An operator walking behind a robot reads a portable screen of 379 x 243 x 8.5 mm and 0.8 kg, which needs a holder on the robot's rear rail, 50 a year. The rail is 340 mm long and 30 mm wide, level and slotted on top for M5 nuts, and two like rails run ahead from it, flush with its top and 144 mm apart; the screen's lower edge stands 56 mm behind the rail's middle, its face tilted back so that it rises at 57° to the level, and it has no threads, only a flat back. Touching its top edge gives 20 N, rain and sun reach it, and other equipment begins 180 mm ahead of the rail.

The screen offers only its back and lower edge, so it should rest on a ledge and lean on a strip to which it can be taped. One sheet bent three times gives both, and a lip that holds the foot: 1.5 mm 5052-H32, 372 mm wide, just narrower than the screen.

The base lies on the rail with three M5 screws, 150 mm apart. It runs 12 mm behind the screen's foot, because the tilted lower edge takes up 7 mm there, and ends in the lip. Ahead, 74 mm from the rail's middle, it turns up and back to meet the screen 130 mm above its foot, a little over half way. A last bend lays an 18 mm strip along the screen's back for mounting tape.

A 20 N touch at the top becomes 20 x 243 / 130 = 37 N at that strip. Most of it runs down the leg, and the rest bends it with about 2 N m, or 16 MPa. That takes a foot that is held: the touch would swing it back off a plain ledge with 20 x 113 / 130 = 17 N, and only the tape would resist. The strip's flat is 13 mm high, so the tape would see 20 x 125 = 2500 N mm, or 0.24 MPa, where foam tape is allowed some 0.08 MPa for short loads. So the base runs on to 12 mm behind the foot and turns up and ahead there, parallel to the screen's face, as a lip 15 mm long with 5 mm corners, both lengths measured to the sharp corner inside the bend. That leaves 12 x sin 57° = 10 mm for the 8.5 mm screen, and the lip covers 8 mm of the border below the picture. With tape 1 mm thick the foot has 0.6 mm of play, so a touch stretches the tape's edge by only 6.5 x 0.6 / 130 = 0.03 mm before the lip takes the 17 N. The screen goes in foot first and is then leaned on to the tape. Rain runs out at the lip's open ends. The blank is large and limp, so its edges are brushed by hand before bending, and it is powder coated.

The model, in CadQuery:

```python
"""Screen stand. x runs ahead and z up; the rail's middle is at x = -338 and its top at z = 491."""

import math
import cadquery as cq

CLEAR = {3: 3.4, 4: 4.5, 5: 5.5, 6: 6.6, 8: 9}
RAIL = 30
RAIL_Z = 461
RAIL_X = (9, -128, -338)
TIER_Z = (RAIL_Z + RAIL, 552, 591, 630, 683)
SCREEN_X = -394
SCREEN_LEAN = 57
STAND_T = 1.5
STAND_W = 372
STAND_TOE = -264
STAND_REACH = 130
STAND_BOLT_Y = (-150, 0, 150)
# The lip behind the screen: its distance from the foot and its length, both to the sharp corner inside the bend
STAND_HEEL = 12
STAND_LIP = 15
STAND_LIP_CORNER = 5

STAND_BOLTS = [(RAIL_X[2], y) for y in STAND_BOLT_Y]


def folded(points, thickness):
    """The sharp corners of both faces of bent sheet: points are those of one face, and the metal lies to their left."""
    ways = [(cq.Vector(*b) - cq.Vector(*a)).normalized() for a, b in zip(points, points[1:])]
    far = []
    for p, a, b in zip(points, ways[:1] + ways, ways + ways[-1:]):
        q = cq.Vector(*p) + cq.Vector(0, 0, 1).cross(a + b) * (thickness / (1 + a.dot(b)))
        far.append((q.x, q.y))
    return points, far


lean = math.radians(SCREEN_LEAN)
ridge, tip = (
    (SCREEN_X + up * math.cos(lean), TIER_Z[0] + STAND_T + up * math.sin(lean))
    for up in (STAND_REACH, STAND_REACH - 18)
)
bend = STAND_T / math.tan(lean / 2)  # by which the lip's outer face is longer than its inner one
heel = SCREEN_X - STAND_HEEL - bend
lip = (heel + (STAND_LIP + bend) * math.cos(lean), TIER_Z[0] + (STAND_LIP + bend) * math.sin(lean))

near, far = folded([lip, (heel, TIER_Z[0]), (STAND_TOE, TIER_Z[0]), ridge, tip], STAND_T)
stand = cq.Workplane("XZ").polyline(near + far[::-1]).close().extrude(STAND_W / 2, both=True)

# The bends, with an inner radius equal to the sheet's thickness
for corners, radius in ((near, 2 * STAND_T), (far, STAND_T)):
    for x, z in corners[1:-1]:
        stand = stand.edges(cq.selectors.NearestToPointSelector((x, 0, z))).fillet(radius)

# the lip's free corners
stand = stand.edges(
    cq.selectors.NearestToPointSelector((lip[0], -STAND_W / 2, lip[1]))
    + cq.selectors.NearestToPointSelector((lip[0], STAND_W / 2, lip[1]))
).fillet(STAND_LIP_CORNER)

bolt_holes = (
    cq.Workplane("XY", origin=(0, 0, TIER_Z[0]))
    .pushPoints(STAND_BOLTS)
    .circle(CLEAR[5] / 2)
    .extrude(STAND_T)
)
result = stand.cut(bolt_holes)
```
